- Upright of a small rack for spinning-wheel bobbins. Two of them carry three steel rods, on which the bobbins hang.
- Heights are from the floor. The rods are 4 mm thick, lie level at 80, 174 and 268 mm, and must slide out sideways by hand to release a bobbin.
- The posts' inner faces are 114 mm apart. The rods' straight part is about 159 mm long and has to reach through both posts.
- The post stands on a wooden base 20 mm thick, which may be recessed up to 8 mm to receive it.
- Worst load: someone lifts the full rack, 11 N, by one post. That puts about 0.75 Nm on the post's foot.
- Number needed: 4,000 a year.

Strength is no problem here; the foot joint and the rods' fit are. I use beech, 22 mm wide along the rods and 18 mm deep, with upright grain. Two posts and the 114 mm gap make 158 mm, so the rods' straight part reaches right through.

The rod holes are 4.5 mm. Half a millimetre of play lets a rod pass through both posts without exact alignment, and resting in both posts at the same height keeps it level.

The post ends 15 mm above the floor, 5 mm deep in the base, so the recess keeps it from turning. One 5 mm screw comes up from below into a 3.5 mm pilot, 35 mm deep. Lifting by one post puts about 0.75 Nm / 11 mm = 68 N on that screw, and the rack's weight adds 11 N. The sum, 79 N, is light even for end grain.

The top is at 292 mm, 24 mm above the highest rod. Edges are rounded to 4 mm, and the foot is cut square. The post is routed, drilled in a jig and lacquered.

The part in CadQuery (millimetres):

```python
"""Rack post."""

import cadquery as cq

LARGE_EDGE_R = 4
WOOD_PLAY = 0.5
WOOD_SCREWS = {"Arm": (4, 45), "Board": (4, 30), "Hinge": (3, 20), "Maiden": (5, 40), "Bearing": (3, 30), "Post": (5, 50)}
RACK_T = 20
POST_W, POST_T, POST_TOP, POST_IN = 22, 18, 292, 5
ROD_D = 4
ROD_ZS = (80, 174, 268)
POST_FOOT = RACK_T - POST_IN
POST_TOP_R = 6

screw_d, screw_length = WOOD_SCREWS["Post"]
pilot_d = round(0.7 * screw_d, 1)
pilot_depth = min(screw_length - POST_FOOT + 0.5, 7 * screw_d)

# The post lies along y, with its square-cut foot at POST_FOOT
post = (
    cq.Workplane("XY", origin=(0, POST_FOOT, 0))
    .box(POST_W, POST_TOP - POST_FOOT, POST_T, centered=(True, False, True))
    .edges("|Z and >Y")
    .fillet(POST_TOP_R)
    .faces("|Z")
    .edges("not <Y")
    .fillet(LARGE_EDGE_R)
)

# Rod holes across the post
post = (
    post.copyWorkplane(cq.Workplane("YZ", origin=(POST_W / 2, 0, 0)))
    .pushPoints([(z, 0) for z in ROD_ZS])
    .hole(ROD_D + WOOD_PLAY)
)

# Pilot hole up into the foot
result = (
    post.copyWorkplane(cq.Workplane("XZ", origin=(0, POST_FOOT, 0)))
    .pushPoints([(0, 0)])
    .hole(pilot_d, pilot_depth)
)
```
